Two of these, 60 mm apart, form a small helicopter's airframe, and one pattern must serve both sides. Positions are (rearward of the mast; above the foot line) in mm. Bearing blocks sit at (0; 92, 148, 200), (-54; 138, 168) and (55; 100, 170), each on a 4 mm dowel with M3 screws 8 mm either side. M3 screws also hold boom clamps (83, 125; 144, 166), foot rail (-130 to 70 by 50; 9; those at -80 and -30 run on into the engine mount), trays (-268, -236; 58) and (-214, -130; 98), spacers (-268; 22), (-178; 9), (-88; 180), (-136, 12; 73), brace (162; 75) and canopy posts (-255; 82), (-18; 145). Tank pegs of 8 mm enter at (18, 122; 28), and standard servos have splines at (-40, 60; 189) and (-178; 76), their cases reaching forward from the spline, but rearward at 60. At (-118; 37) the engine's 40 x 18 mm exhaust flange passes through one side, and its carburettor with a 34 mm air filter through the other. The engine's round fan shroud, 80 mm across and 62 to 80 up, stands out through both sides at -54. A 97.4 mm mast gear, 108 to 121 up, must slide out sideways, in one with its hub (44 mm, from 97.5 up), a 92 mm tail gear (124 to 131) and that gear's 21 mm hub and sleeve (up to 144). Each side carries 147 N of lift.

Gear centres depend on where the dowel holes lie, so all of them belong in one plate. I laser-cut it from 2 mm 7075-T6 and ream the 4 mm dowel holes afterwards. If one block's dowel took the whole 147 N, it would press on the sheet with 147 / (4 x 2) = 18 MPa.

The window at the mast is 100 mm wide, which leaves 1.3 mm at each side of the gear. Other windows are cut between the fixings and leave a truss of struts, mostly with 3 mm corners. One, 47 x 44 mm, lets the exhaust or the carburettor through, and one, 90 x 25 mm, the fan shroud.

The front upper servo's opening runs out through the top edge, so that the servo lifts out of the closed frames. Screws get 3.2 mm holes, except the boom clamps' lower ones: at 3.8 mm they let the clamps close on the boom. Three of the foot rail's holes are 2.5 mm and tapped M3, which gives four turns of thread in the 2 mm sheet. Clinch nuts wouldn't hold there: steel ones need sheet of no more than 80 HRB, and 7075-T6 has about 87. As one pattern serves both sides, each plate has all the servo openings.

The model, in build123d:

```python
"""Side frame. Drawn flat: x runs rearward from the mast, y is height, and the foot line lies at y = 432.

The tables' comments call these two directions y and z, and x is then sideways.
"""

from build123d import *

SIDES = (1, -1)
CLEAR = {2.5: 2.7, 3: 3.2, 4: 4.3, 5: 5.3, 6: 6.4}  # clearance holes, ISO 273 fine
TAP_DRILL = 2.5  # for M3
MODULE = 1
SERVO_L = 40.4
SERVO_W = 20
SERVO_MID = -10.1
SERVO_HOLES = [(SERVO_MID + a * 49.5 / 2, b * 5) for a in SIDES for b in SIDES]
GIMBAL_Y = -30
FRAME_T = 2
FRAME_Z = 432
RAIL_PITCH = 50
RAIL_SCREWS = [(GIMBAL_Y + k * RAIL_PITCH, FRAME_Z + 9) for k in range(-2, 3)]
BLOCK_T = 8
BLOCK_SCREWS = 8
BLOCK_PIN = 4
MAST_BLOCKS = ((520, 1), (584, -1), (628, 1))  # z of the closed face, and the way that the seat opens
BOOM_Z = 587
BOOM_CLAMPS = (78, 120)
CLAMP_T = 10
CLAMP_SCREWS = 11
BRACE_FOOT = (162, 507)
GEAR_WINDOW = [(23, 528.5), (23, 538.5), (50, 538.5), (50, 564.5), (12, 564.5), (12, 576.5)]  # its rear half: once the mast is drawn, the main gears slide out sideways
SHROUD_SPACERS = ((12, 505), (-136, 505))  # one behind the fan and one ahead of it
FRAME_SPACERS = ((-268, 454), (-88, 612), (-178, 441), *SHROUD_SPACERS)
TRAYS = {"Battery tray": (-293, 500, 134, (25, 57)), "Board tray": (-172, 540, 100, (-42, 42))}  # middle, top face, length, screws from the middle
TRAY_DROP = 10
CANOPY_POSTS = {"Front canopy post": (-255, 514, 63), "Rear canopy post": (-18, 577, 59)}  # y, z, and x of the end
TANK_PEGS = ((18, 460), (122, 460))
PINION_TEETH = 12
MAIN_TEETH = 96
TAIL_DRIVE_TEETH = 90
TAKEOFF_TEETH = 20
ENGINE_Y, TAKEOFF_Y = -MODULE * (PINION_TEETH + MAIN_TEETH) / 2, MODULE * (TAIL_DRIVE_TEETH + TAKEOFF_TEETH) / 2
THROTTLE_SERVO = (-178, 508)
PINION_BLOCKS = ((574, -1), (596, 1))
TAKEOFF_BLOCKS = ((528, 1), (606, -1))
SWASH_SERVO_Z, SIDE_SERVO_Y, REAR_SERVO_Y = 621, -40, 60


def outline(points, radius=0, mode=Mode.ADD):
    """A polygon with rounded corners in the open sketch; a third number is that corner's own radius."""
    face = Face(Wire.make_polygon([p[:2] for p in points]))
    for p in points:
        if r := p[2] if len(p) > 2 else radius:
            face = face.fillet_2d(r, [face.vertices().sort_by_distance(p[:2])[0]])
    add(face if face.normal_at().Z > 0 else -face, mode=mode)


def discs(d, points, mode=Mode.SUBTRACT):
    with Locations(*points):
        Circle(d / 2, mode=mode)


def on_servo(at, angle, points):
    """Where points of a servo fall on the plate that carries it."""
    return [tuple(Vector(at) + Vector(p).rotate(Axis.Z, angle))[:2] for p in points]


def servo_cutout(at, angle, hole=3):
    """Window 40.9 x 20.5 and four holes on 49.5 x 10 for a standard servo."""
    with Locations(*on_servo(at, angle, [(SERVO_MID, 0)])):
        RectangleRounded(SERVO_L + 0.5, SERVO_W + 0.5, 0.8, rotation=angle, mode=Mode.SUBTRACT)
    discs(hole, on_servo(at, angle, SERVO_HOLES))


def block_screws(y, z):
    return [(y + s * BLOCK_SCREWS, z) for s in SIDES]


BLOCK_ROWS = (0, MAST_BLOCKS), (ENGINE_Y, PINION_BLOCKS), (TAKEOFF_Y, TAKEOFF_BLOCKS)
BLOCK_PINS = [(y, z + up * BLOCK_T / 2) for y, blocks in BLOCK_ROWS for z, up in blocks]
CROSS_SCREWS = [*((y + CLAMP_T / 2, BOOM_Z + CLAMP_SCREWS) for y in BOOM_CLAMPS), *FRAME_SPACERS]
JAW_SCREWS = [(y + CLAMP_T / 2, BOOM_Z - CLAMP_SCREWS) for y in BOOM_CLAMPS]  # in wide holes, so that the boom clamps can close
TRAY_HOLES = [(y + offset, z - TRAY_DROP) for y, z, _, offsets in TRAYS.values() for offset in offsets]
MOUNT_SCREWS = RAIL_SCREWS[1:3]
RAIL_THREADS = [s for s in RAIL_SCREWS if s not in MOUNT_SCREWS]

with BuildPart() as p:
    with BuildSketch():
        outline([(-205, FRAME_Z), (130, FRAME_Z), (132, 470, 30), (142, 492, 10), (170, 498, 8), (168, 516, 8), (138, 572, 20), (136, 606), (108, 611), (106, 639),
                 (-86, 639, 10), (-150, 570, 30), (-278, 524, 10), (-278, 448, 6)], 4)
        for window in ([(68, 478), (114, 478), (121, 510, 12), (92, 510, 12)], [(66, 450), (110, 450), (112, 472), (68, 472)], [(31, 478), (52, 478), (50, 506, 8), (36, 506, 5)],
                       [(-72, 452), (-18, 452), (6, 486), (-72, 486)], [(-86, 492), (4, 492), (0, 517), (-86, 517)],  # crankcase; fan shroud
                       [*GEAR_WINDOW, *((-y, z) for y, z in GEAR_WINDOW[::-1])], [(-142, 450), (-95, 450), (-95, 494), (-142, 494)],  # gears; carburettor and exhaust
                       [(72, 525), (112, 525), (91, 542)], [(70, 568), (106, 568), (90, 550)], [(58, 540), (72, 534), (85, 546), (58, 569)], [(96, 546), (114, 531), (109, 562)],
                       [(124, 524), (154, 520), (128, 567), (118, 567)], [(-140, 545), (-80, 535), (-80, 585), (-105, 585)],
                       [(-70, 578), (-20, 590), (-20, 603), (-36, 603), (-40, 592), (-70, 592)], [(18, 590), (38, 586), (38, 628), (18, 622)]):
            outline(window, 3, Mode.SUBTRACT)
        for at, angle in (((SIDE_SERVO_Y, SWASH_SERVO_Z), 0), ((REAR_SERVO_Y, SWASH_SERVO_Z), 180), (THROTTLE_SERVO, 0)):
            servo_cutout(at, angle, CLEAR[3])
        with Locations((SIDE_SERVO_Y + SERVO_MID, SWASH_SERVO_Z)):  # open at the top: the side servo lifts out
            Rectangle(SERVO_L + 0.5, SERVO_W, align=(Align.CENTER, Align.MIN), mode=Mode.SUBTRACT)
        discs(CLEAR[3], [*(p for pin in BLOCK_PINS for p in block_screws(*pin)), *CROSS_SCREWS, *TRAY_HOLES, *MOUNT_SCREWS, BRACE_FOOT, *(post[:2] for post in CANOPY_POSTS.values())])
        discs(3.8, JAW_SCREWS)
        discs(BLOCK_PIN, BLOCK_PINS)
        discs(TAP_DRILL, RAIL_THREADS)  # tapped M3 after cutting: the sheet is too hard for clinch nuts
        discs(8.2, TANK_PEGS)
    extrude(amount=FRAME_T)

result = p.part
```
